A mains filter choke stands on edge on a circuit board. It needs a foot that holds it upright, keeps its two windings off the board, and leads their ends into the right holes.

- Ring: 18 mm outside, 10 mm inside, 8 mm wide, axis parallel to the board, glued to the foot.
- Windings: one on the left and one on the right, each over 130° of the ring and 2 mm thick on its outside. The ring is bare for 50° at the bottom.
- Ends: four wires of 0.8 mm, which enter the board 6 mm to each side of the ring's middle and 5 mm in front of and behind it.
- Line and neutral are on different windings, so the material must insulate and resist flame.
- Height over the board: 30 mm at most, ring and winding included.

The ring can only be touched where it is bare, so it rests on a narrow saddle under its lowest point. The saddle is 3 mm wide and as long as the ring is wide, hollowed to a 9 mm radius for the glue. The nearest turns start 3.8 mm from the middle, which leaves 2.3 mm beside it.

The saddle lifts the ring 1.4 mm above a plate 3 mm thick, so the ring's centre is at 13.4 mm. The windings reach down 11 × sin 65° = 10.0 mm from there and clear the plate by 0.4 mm. With the ring on the plate itself they would strike it. The top of the choke is at 23.4 mm.

The plate is 17 × 14 mm, with four 1.1 mm holes that guide the 0.8 mm wires. PBT-GF30 V0 insulates, resists flame and stays stiff near solder. A two-plate mould makes it, with core pins for the holes.

The part in CadQuery (millimetres):

```python
"""Choke base."""

import cadquery as cq

PIN_HOLE = 1.1
CHOKE_PINS = (12, 10)
CHOKE_BASE = (17, 14, 3)
RING_OD = 18
RING_W = 8
RING_Z = CHOKE_BASE[2] + RING_OD / 2 + 1.4

outline = cq.Sketch().rect(*CHOKE_BASE[:2]).vertices().fillet(1)
base = cq.Workplane("XY").placeSketch(outline).extrude(CHOKE_BASE[2], taper=1)

# saddle that carries the ring
ring = cq.Workplane("XZ").center(0, RING_Z).circle(RING_OD / 2).extrude(RING_W, both=True)
saddle = (
    cq.Workplane("XY")
    .workplane(offset=1)
    .rect(3, RING_W)
    .extrude(RING_Z - 1)
    .cut(ring)
)
base = base.union(saddle)

# foot of the saddle
base = base.edges(
    cq.selectors.BoxSelector(
        (-1.6, -RING_W / 2 - 0.1, CHOKE_BASE[2] - 0.1),
        (1.6, RING_W / 2 + 0.1, CHOKE_BASE[2] + 0.1),
        boundingbox=True,
    )
).fillet(0.5)

choke_pins = (
    cq.Workplane("XY")
    .rarray(*CHOKE_PINS, 2, 2)
    .circle(PIN_HOLE / 2)
    .extrude(CHOKE_BASE[2] + 1)
)

result = base.cut(choke_pins)
```
